- Small pulley on the motor of a solar-driven car.
- Datum: the end of the motor's shaft, z positive away from the motor.
- The shaft is 2 mm across with a 0.3 mm chamfer. It stands 11.5 mm out of the motor's face, and a boss takes up the first 2.2 mm.
- A rubber ring 1.4 mm wide and 1 mm thick runs with its middle at z = −1. It must not slip off the shaft's end.
- The ring drives a pulley with a 12 mm groove floor, and the reduction must be at least 3 to 1 at the ring's mid-thickness.
- Motor torque reaches 0.8 mN m, and the belt pulls 0.64 N in all.
- Pushed on by hand with at most 100 N, to a definite stop.
- 20,000 a year, from a two-part mould.

The reduction sets the size. With a 1 mm ring, 13 / (d + 1) must be at least 3, so the running surface can be no more than 3.3 mm across. A 3 mm sleeve over the 2 mm shaft gives 3.25 and leaves a wall of about 0.5 mm, which PA6 can bear without cracking as it is pressed on.

The sleeve is 7.5 mm long and ends 1.8 mm short of the motor's boss. At the outer end a flange, 6 mm across and 1 mm thick, keeps the ring on, with 0.3 mm between them. The shaft stops against the flange's underside, so the pulley's position needs no measuring. A 1 mm hole through the flange lets air out of the bore.

The bore is eased to 2.04 mm. Three crush ribs at 1.8 mm grip over the last 3 mm, and a narrow 1.9 mm ring ends the bore. The piece is injection moulded along its axis.

The part in FreeCAD (millimetres):

```python
"""Motor pulley, a 3 mm sleeve for a 2 mm shaft: the belt runs on its sleeve, its flange keeps the belt on, and the shaft's end stops under the flange."""

import math
import FreeCAD as App
import Part
from FreeCAD import Vector

LEAD_IN = 0.3
SEAT_EASE = 0.04
RIB_PRESS = 0.2  # more than seat and mate scatter together
RING_PRESS = 0.1
RING_GRIP = 0.5  # the length that bears
RING_L = RING_GRIP + LEAD_IN
RIBS = 3
RIB_D = 0.4
RIB_L = 3  # the plain length ahead of them starts the fit straight
DRAFT = 1
PINION_D = 3
PINION_L = 7.5
PINION_FLANGE_D = 6
PINION_FLANGE_T = 1
PINION_VENT_D = 1
FLANGE_ROOT_R = 0.15
SHAFT_D = 2
UP = Vector(0, 0, 1)


def crush_ribs(d, side, start, end):
    """Ribs along z that press on a mate of diameter d: outward from a spigot (side 1), or inward from a bore (side -1)."""
    rib = Part.makeCylinder(RIB_D / 2, end - start, Vector((d + side * (RIB_PRESS - RIB_D)) / 2, 0, start))
    rib = rib.makeChamfer(LEAD_IN / 2, [e for e in rib.Edges if abs(e.CenterOfMass.z - start) < 1e-6])
    return Part.makeCompound([rib.rotated(Vector(), UP, i * 360 / RIBS) for i in range(RIBS)])


def push_bore(d, mouth, grip, end):
    """The room of a bore for a shaft of diameter d, up the z axis: eased from mouth, ribbed from grip, with the ring at its end."""
    eased, ring = (d + SEAT_EASE) / 2, (d - RING_PRESS) / 2
    outline = Part.makePolygon([
        Vector(0, 0, mouth),
        Vector(eased + LEAD_IN / 2, 0, mouth),
        Vector(eased, 0, mouth + LEAD_IN),
        Vector(eased, 0, end - RING_L - LEAD_IN),
        Vector(ring, 0, end - RING_L),
        Vector(ring, 0, end),
        Vector(0, 0, end),
        Vector(0, 0, mouth),
    ])
    bore = Part.Face(outline).revolve(Vector(), UP, 360)
    return bore.cut(crush_ribs(d, -1, grip, end))


def reducer(sleeve_d, sleeve_l, flange_d, flange_t):
    """A flanged sleeve, still solid; z = 0 is the underside of the flange, and the sleeve points to -z."""
    r, parting = flange_d / 2, flange_t - RING_GRIP
    sleeve_r = sleeve_d / 2
    root_start = Vector(sleeve_r, 0, -FLANGE_ROOT_R)
    root_end = Vector(sleeve_r + FLANGE_ROOT_R, 0, 0)
    bulge = FLANGE_ROOT_R * (1 - math.sqrt(0.5))
    root = Part.Arc(root_start, Vector(sleeve_r + bulge, 0, -bulge), root_end).toShape()
    outline = Part.makePolygon([
        root_end,
        Vector(r - parting * math.tan(math.radians(DRAFT)), 0, 0),
        Vector(r, 0, parting),
        Vector(r, 0, flange_t - LEAD_IN / 2),
        Vector(r - LEAD_IN / 2, 0, flange_t),
        Vector(0, 0, flange_t),
        Vector(0, 0, -sleeve_l),
        Vector(sleeve_r, 0, -sleeve_l),
        root_start,
    ])
    return Part.Face(Part.Wire(outline.Edges + [root])).revolve(Vector(), UP, 360)


pulley = reducer(PINION_D, PINION_L, PINION_FLANGE_D, PINION_FLANGE_T)
pulley = pulley.cut(push_bore(SHAFT_D, -PINION_L, -RIB_L, 0))
pulley = pulley.cut(Part.makeCylinder(PINION_VENT_D / 2, PINION_L + PINION_FLANGE_T, Vector(0, 0, -PINION_L)))

result = pulley
Part.show(result)
```
